Please design the on/off button of a small flying toy. It passes a finger's push through the top panel to a switch on the circuit board below, and returns by itself.

Take the centre of the switch's top as datum, in mm. The switch needs 2.6 N and travels 0.25; it must not be loaded at rest. The panel's outer face is 8.2 above and its underside about 7.1. Its opening is a 9.7 circle over the switch, with a slot 4.5 wide running aft to 6.3. A 1.5 peg hangs from the panel 13.5 aft, with a shoulder 2.5 across facing down at 6.55 and its end at 5.0. The button is held there.

The user must recognise it as the power button. Quantity: 200,000 a year.

One ABS moulding does the work of button, guide and spring. A 9.2 mm disc fills the round opening with 0.25 mm all round and stands 0.4 mm proud. From it a tongue 4 mm wide and 1.05 mm thick steps down through the slot, runs under the panel and is cemented on the peg, against its shoulder.

A 2 mm plunger ends 0.3 mm above the switch, so nothing presses at rest. The full stroke is 0.3 + 0.25 = 0.55 mm. Over about 12.2 mm from the peg's shoulder the tongue adds 3 × 2200 × 0.386 × 0.55 / 12.2³ = 0.8 N. The finger therefore needs about 3.4 N.

The power sign is sunk 0.2 mm into the disc, so it needs no printing. The mould's parting line steps down with the tongue.

The part in FreeCAD (millimetres):

```python
"""Power button. The centre of the switch's top lies at (0, 10, 37.3); y points aft and z up."""

import math

import FreeCAD as App
import Part
from FreeCAD import Vector

PLATE = 1.05
PIN_DRAFT = 0.6
PEG_D = 1.5
BUTTON_Y = 10
BUTTON_D = 9.2
BUTTON_TOP = 45.9
TONGUE_W, NECK_Y = 4, 16.2
TONGUE_Z, TONGUE_PEG_Y, PLUNGER_D = 42.8, 23.5, 2
GLUE_GAP = 0.05
BOARD_T = 0.8
FLIGHT_Z = 31.5
SWITCH_H = 5
PLUNGER_GAP = 0.3
FLIGHT_TOP = FLIGHT_Z + BOARD_T


def pin(at, z0, z1, d, draft=PIN_DRAFT):
    """A round pin of diameter d at z0, drawn to z1."""
    base, axis, height = Vector(*at, z0), Vector(0, 0, z1 - z0), abs(z1 - z0)
    if not draft:
        return Part.makeCylinder(d / 2, height, base, axis)
    return Part.makeCone(d / 2, d / 2 - height * math.tan(math.radians(draft)), height, base, axis)


def across(profile, x0, x1):
    """A (y, z) polygon drawn along x."""
    points = [Vector(x0, y, z) for y, z in profile]
    return Part.Face(Part.makePolygon(points + points[:1])).extrude(Vector(x1 - x0, 0, 0))


neck_top, start = BUTTON_TOP - 0.5, BUTTON_Y + BUTTON_D / 2 - 1.2
button = pin((0, BUTTON_Y), BUTTON_TOP - 1.1, BUTTON_TOP, BUTTON_D, 3)
# its spring tongue dives under the panel to a peg
tongue = across([(start, neck_top), (start, neck_top - PLATE), (NECK_Y - PLATE, neck_top - PLATE), (NECK_Y - PLATE, TONGUE_Z), (TONGUE_PEG_Y + 2, TONGUE_Z),
                 (TONGUE_PEG_Y + 2, TONGUE_Z + PLATE), (NECK_Y, TONGUE_Z + PLATE), (NECK_Y, neck_top)], -TONGUE_W / 2, TONGUE_W / 2)
tongue = tongue.cut(pin((0, TONGUE_PEG_Y), TONGUE_Z, TONGUE_Z + PLATE, PEG_D + GLUE_GAP, 0))
plunger = pin((0, BUTTON_Y), BUTTON_TOP - PLATE, FLIGHT_TOP + SWITCH_H + PLUNGER_GAP, PLUNGER_D)
button = button.fuse(tongue).fuse(plunger).removeSplitter()

# sunk power sign
sign_z = BUTTON_TOP - 0.2
centre = Vector(0, BUTTON_Y, sign_z)
ring = Part.makeCylinder(2.7, 0.2, centre).cut(Part.makeCylinder(2.2, 0.2, centre))
ring.rotate(centre, Vector(0, 0, 1), -90)  # the seam falls in the ring's gap
ring = ring.cut(Part.makeBox(2.2, 2, 0.2, Vector(-1.1, BUTTON_Y - 2.2 - 1, sign_z)))
bar = Part.makeBox(0.5, 3, 0.2, Vector(-0.25, BUTTON_Y - 2.2 - 1.5, sign_z))
button = button.cut(ring).cut(bar)

result = button
Part.show(result)
```
